A robot vacuum that drives toward −y needs the shell that covers its front half and reports collisions. Heights are from the floor, radii from the robot's vertical axis, in mm. The shell slides 4 rearward between a deck (radius 155, top at 76) and a cover (radius 152, underside at 78.6). The fixed rear wall, outside radius 163.5, begins 98° from the nose. A window band is welded flush into the shell: 32 high, centred at 51.5, round ends centred at ±78.5°, outer layer 1.2 thick. At height 20 a strip is held from below by 2.2 screws at radius 158.5, at ±9, ±36 and ±66°. Two springs, 6 in outside diameter, start at x ±62, y −147.4, height 27.7, and push forward with 4 N together. Two switch levers at x ±84.5, height 26, must be pressed to y −126.4 at full travel. A 22 mm sill should lift the nose. 200,000 a year.

The shell takes knocks all its life and shows, so I mould it in ABS with a wall of 2.5 to 3.1 mm. It follows radius 163.5, flush with the rear wall, and stops at y 11.4, which leaves room for the 4 mm of travel.

A flange at the top reaches in to radius 150 and guides the shell: it runs 0.3 under the cover and about 0.6 above the deck's edge. The band lies in a 1.2 mm recess round an open window.

A rub strip at radius 165 takes the first contact. Its underside slopes at about 45°, so that a sill's edge lifts the nose, and it fades out toward the sides.

Six bosses take the screws. Two sockets of 5.94 mm grip the springs' end coils, so the springs stay in the shell during assembly. Two fingers reach back to y −130.4 and press the levers.

Three slides form the outside, and a fourth the room between bosses and flange.

CAD program (CadQuery, mm):

```python
"""Bumper."""

import math
import cadquery as cq

WALL = 2
DRAFT = 0.55
SIDES = (1, -1)  # left, right
SMALL_PILOT = 1.7
SMALL_BOSS = 4.8
BODY_R = 163.5
STRIP_R = 165
RIM_Z, GROOVE_Z = 82, 78.3
BUMPER_Z, BUMPER_END, REAR_START = 20, 94, 98
RUB_Z, RUB_END = 24, 87
BAND_Z, BAND_H, BAND_END = 51.5, 32, 78.5  # the last is the centre of each round end
BAND_TAPER = 12.5  # of its edges
DECK_Z = 74
DECK_TOP = DECK_Z + WALL
BUMPER_TRAVEL, BUMPER_BOSS_Z = 4, 27.5
BUMPER_INSIDE = [(150, DECK_TOP + 0.9), (160.4, DECK_TOP + 0.2), (161, BUMPER_Z)]
STRIP_SCREWS, STRIP_SCREW_R = (-66, -36, -9, 9, 36, 66), 158.5
BUMPER_SPRING_X = 62
BUMPER_SPRING_Y = -147.4
BUMPER_SPRING_Z = 27.7
BUMP_SWITCH = (80, -121, 23)
LEVER_PRESSED = 5.4  # forward from the microswitch's screw holes, which lie at BUMP_SWITCH's y; the lever is free at 7.7, has switched by 6 and lies flat at 5.3
BUMPER_SPRING = (6, 0.45, 10, 29.5)


def turned(profile, start=0, end=360):
    """A profile of (radius, z) swept about Z, between two angles from the nose."""
    return (
        cq.Workplane("XZ")
        .polyline(profile)
        .close()
        .revolve(end - start, (0, 0, 0), (0, 1, 0))
        .rotate((0, 0, 0), (0, 0, 1), start - 90)
    )


def ring(r0, r1, z0, z1, start=0, end=360):
    return turned([(r0, z0), (r1, z0), (r1, z1), (r0, z1)], start, end)


def polar(r, angle):
    return r * math.sin(math.radians(angle)), -r * math.cos(math.radians(angle))


def band_outline(r0, r1, inset):
    """The window band between two radii, with its round ends."""

    def half(r):
        return BAND_H / 2 - inset - (BODY_R - r) * math.tan(math.radians(BAND_TAPER))

    band = turned(
        [(r0, BAND_Z - half(r0)), (r1, BAND_Z - half(r1)), (r1, BAND_Z + half(r1)), (r0, BAND_Z + half(r0))],
        -BAND_END,
        BAND_END,
    )
    cone = cq.Solid.makeCone(
        half(150),
        half(170),
        20,
        cq.Vector(*polar(150, BAND_END), BAND_Z),
        cq.Vector(*polar(1, BAND_END), 0),
    )
    end = cq.Workplane(obj=cone).intersect(ring(r0, r1, 20, 80, BAND_END, 90))
    return band.union(end).union(end.mirror("YZ"))


outer = [
    (BODY_R - 0.8, BUMPER_Z),
    (BODY_R, BUMPER_Z + 0.7),
    (BODY_R, RIM_Z - 2.5),
    (BODY_R - 1, RIM_Z),
    (160.9, RIM_Z),
    (160.5, GROOVE_Z),
]
bumper = turned(outer + [(150, GROOVE_Z), *BUMPER_INSIDE], -REAR_START, REAR_START)
rear_y = polar(BODY_R, BUMPER_END)[1]
bumper = bumper.cut(
    cq.Workplane("XY", origin=(0, rear_y, 0)).box(340, 40 - rear_y, 90, centered=(True, False, False))
)

# a 22 mm threshold lifts the nose by its underside with 6 N of push; the switches need 7
rub_profile = (
    cq.Sketch()
    .polygon(
        [
            (162.6, BUMPER_Z + 0.2),
            (STRIP_R, RUB_Z - 1.5),
            (STRIP_R, RUB_Z + 1.5),
            (162.6, RUB_Z + 3.3),
            (162.6, BUMPER_Z + 0.2),
        ]
    )
    .vertices(">X")
    .fillet(1)
)
rub_reach = RUB_END + 1.5  # its ends lie inside the wall
rub_strip = (
    cq.Workplane("XZ")
    .placeSketch(rub_profile)
    .revolve(2 * rub_reach, (0, 0, 0), (0, 1, 0))
    .rotate((0, 0, 0), (0, 0, 1), -rub_reach - 90)
)
# it fades out toward its ends
fade = (
    cq.Workplane(cq.Plane((0, 2 * polar(BODY_R, RUB_END)[1], 0), (0, 1, 0), (0, 0, 1)))
    .circle(BODY_R)
    .extrude(40)
)
bumper = bumper.union(rub_strip.intersect(fade))

bumper = bumper.cut(band_outline(BODY_R - 1.2, BODY_R + 1, -0.1))
bumper = bumper.cut(band_outline(159, BODY_R, 2.2))

for angle in STRIP_SCREWS:
    boss = (
        cq.Workplane("XY", origin=(0, 0, BUMPER_BOSS_Z))
        .moveTo(-SMALL_BOSS / 2, -161.6)
        .lineTo(SMALL_BOSS / 2, -161.6)
        .lineTo(SMALL_BOSS / 2, -STRIP_SCREW_R)
        .threePointArc((0, -STRIP_SCREW_R + SMALL_BOSS / 2), (-SMALL_BOSS / 2, -STRIP_SCREW_R))
        .close()
        .extrude(BUMPER_Z - BUMPER_BOSS_Z, taper=DRAFT)
        .rotate((0, 0, 0), (0, 0, 1), angle)
    )
    pilot = (
        cq.Workplane("XY", origin=(*polar(STRIP_SCREW_R, angle), BUMPER_Z))
        .circle((SMALL_PILOT + 0.06) / 2)
        .extrude(26.2 - BUMPER_Z, taper=DRAFT)
    )
    bumper = bumper.union(boss).cut(pilot)

for s in SIDES:
    spring_boss = (
        cq.Workplane("ZX", origin=(s * BUMPER_SPRING_X, -152, BUMPER_SPRING_Z))
        .circle(9.2 / 2)
        .extrude(BUMPER_SPRING_Y + 6 + 152, taper=DRAFT)
        .intersect(cq.Workplane("XY").circle(162).extrude(80))
    )
    # it grips the spring's end coils
    socket = (
        cq.Workplane("XY", origin=(s * BUMPER_SPRING_X, BUMPER_SPRING_Y, BUMPER_SPRING_Z))
        .polyline([(0, 0), (BUMPER_SPRING[0] / 2 - 0.03, 0), (BUMPER_SPRING[0] / 2 - 0.01, 1.5), (3.5, 7), (0, 7)])
        .close()
        .revolve(360, (0, 0, 0), (0, 1, 0))
    )
    finger_end = BUMP_SWITCH[1] - LEVER_PRESSED - BUMPER_TRAVEL
    finger = cq.Workplane("XY", origin=(s * (BUMP_SWITCH[0] + 4.5), -137.6, BUMP_SWITCH[2] + 1.5)).box(
        2, finger_end + 137.6, BUMPER_BOSS_Z - BUMP_SWITCH[2] - 1.5, centered=(True, False, False)
    )
    bumper = bumper.union(spring_boss).cut(socket).union(finger)

result = bumper
```
